- Middle gear in a toy's drive, three in a row in each of two drives: 1.2 million a year.
- Each steps the speed down 3:1 and must mesh with its own kind.
- Turns on a fixed 2 mm steel pin, between two plastic bosses 6.4 mm apart. Heights are from the lower boss. The pin already stands in that boss when the gear is slid on from above.
- Driven by: a 10-tooth pinion, module 0.5, 20°, shifted +0.3, from 3.25 to 6.85 high.
- Drives: a 30-tooth wheel, shifted −0.3, from 0.65 to 3.15 high.
- Both centres are 9.95 mm away.
- The fastest runs at 2,500 rpm. The slowest turns the last wheel with up to 35 mN·m, where a clutch slips.
- Greased once, for life.

Because it meshes with copies of itself, its teeth must match both neighbours: a 10-tooth pinion and a 30-tooth wheel on one hub. Ten teeth would be badly undercut at 20°, so the pinion is shifted outward by 0.3 and the wheel inward by as much, which leaves the centre distance almost unchanged.

The pinion is 3.6 mm wide and overlaps its 2.5 mm partner by half a millimetre on each side, so end play never costs tooth width. At 35 mN·m the tooth force is 35 / 7.5 = 4.7 N, about 12 MPa at the root, which is modest for acetal. That material also runs on a steel pin without a bush. The bore is 2.1 mm, with a small countersink to find the pin. That countersink is at the pinion's end, which meets the pin first; at the wheel's end it would be no help. At 2.6 mm across it lets the gear start 0.25 mm further off centre than the plain bore would, and leaves 0.7 mm of plastic inside the roots of the teeth.

At this volume it is moulded. A ring-shaped recess thins the wheel to a 1.4 mm web, so it cools evenly and stays round. The gate sits in that recess, where its mark can't touch the boss that takes the thrust. The gear is 6.1 mm long, which leaves 0.3 mm of end play.

CAD program (build123d, mm):

```python
"""Compound gear. Z = 0 is the pinion's free end, 0.15 above the lower boss when the end play is shared equally."""

import math
from functools import cache
from build123d import *

MODULE, PINION_TEETH, WHEEL_TEETH, SHIFT, BACKLASH = 0.5, 10, 30, 0.3, 0.1
GEAR_W = 2.5
PINION_W = 3.6
COMPOUND_WEB = 1.4
PIN_D = 2


def polar(at, length, angle):
    return at[0] + length * math.cos(math.radians(angle)), at[1] + length * math.sin(math.radians(angle))


def corners(points):
    """Each corner of a closed outline: its place, the ways in and out, the outward normal, its radius, and whether it is convex."""
    flat = [Vector(p[0], p[1]) for p in points]
    sense = math.copysign(1, sum(a.cross(b).Z for a, b in zip(flat, flat[1:] + flat[:1])))
    for k, here in enumerate(flat):
        a, b = (here - flat[k - 1]).normalized(), (flat[(k + 1) % len(flat)] - here).normalized()
        yield here, a, b, (a + b).normalized().cross(Vector(0, 0, sense)), (*points[k], 0)[2], math.copysign(1, a.cross(b).Z * sense)


def outline(points, grow=0, z=0):
    """Lines and corner radii through the points, moved outward by grow."""
    turns = []
    for here, a, b, out, r, convex in corners(points):
        half = math.radians(a.get_angle(b)) / 2
        here, r = here + out * (grow / math.cos(half)) + Vector(0, 0, z), r and max(r + convex * grow, 0.1)
        run = r * math.tan(half)
        turns.append((here - a * run, here - out * (convex * r * (1 / math.cos(half) - 1)), here + b * run, r))
    edges = []
    for (start, middle, end, r), following in zip(turns, turns[1:] + turns[:1]):
        if r:
            edges.append(Edge.make_three_point_arc(start, middle, end))
        edges.append(Edge.make_line(end, following[0]))
    return Wire(edges)


def turned(profile):
    """A body of revolution about Z from (radius, z) corners."""
    return Solid.revolve(Plane.XZ * Face(outline(profile)), 360, Axis.Z)


@cache
def teeth(count):
    """Involute teeth of 20 degrees; the pinion's are shifted outward and the wheel's inward. One tooth lies on +X."""
    shift, pressure = SHIFT if count == PINION_TEETH else -SHIFT, math.radians(20)
    pitch = MODULE * count / 2
    base, tip, root = pitch * math.cos(pressure), pitch + MODULE * (1 + shift), pitch - MODULE * (1.25 - shift)
    thick = MODULE * (math.pi / 2 + 2 * shift * math.tan(pressure)) - BACKLASH / 2

    def half_angle(r):
        roll = math.acos(min(base / r, 1))
        return math.degrees(thick / 2 / pitch + math.tan(pressure) - pressure - math.tan(roll) + roll)

    edges, step = [], 360 / count
    for middle in (step * k for k in range(count)):
        rise, fall = ([polar((0, 0), r, middle + s * half_angle(r)) for r in (base, (base + tip) / 2, tip)] for s in (-1, 1))
        foot, heel, following = (polar((0, 0), root, middle + turn) for turn in (-half_angle(base), half_angle(base), step - half_angle(base)))
        edges += [Edge.make_line(foot, rise[0]), Edge.make_three_point_arc(*rise), Edge.make_line(rise[2], fall[2]), Edge.make_three_point_arc(*fall[::-1]), Edge.make_line(fall[0], heel), Edge.make_line(heel, following)]
    return Face(Wire(edges))


with BuildPart() as gear:
    extrude(teeth(PINION_TEETH), PINION_W)
    extrude(Pos(0, 0, PINION_W) * teeth(WHEEL_TEETH), GEAR_W)
    add(turned([(2.5, PINION_W + COMPOUND_WEB), (5.6, PINION_W + COMPOUND_WEB), (5.7, PINION_W + 3), (2.4, PINION_W + 3)]), mode=Mode.SUBTRACT)  # leaves an even web
    with Locations(Rot(180, 0, 0)):  # sunk from the pinion's end, which meets the pin first
        CounterSinkHole(PIN_D / 2 + 0.05, PIN_D / 2 + 0.3, counter_sink_angle=90)

result = gear.part
```
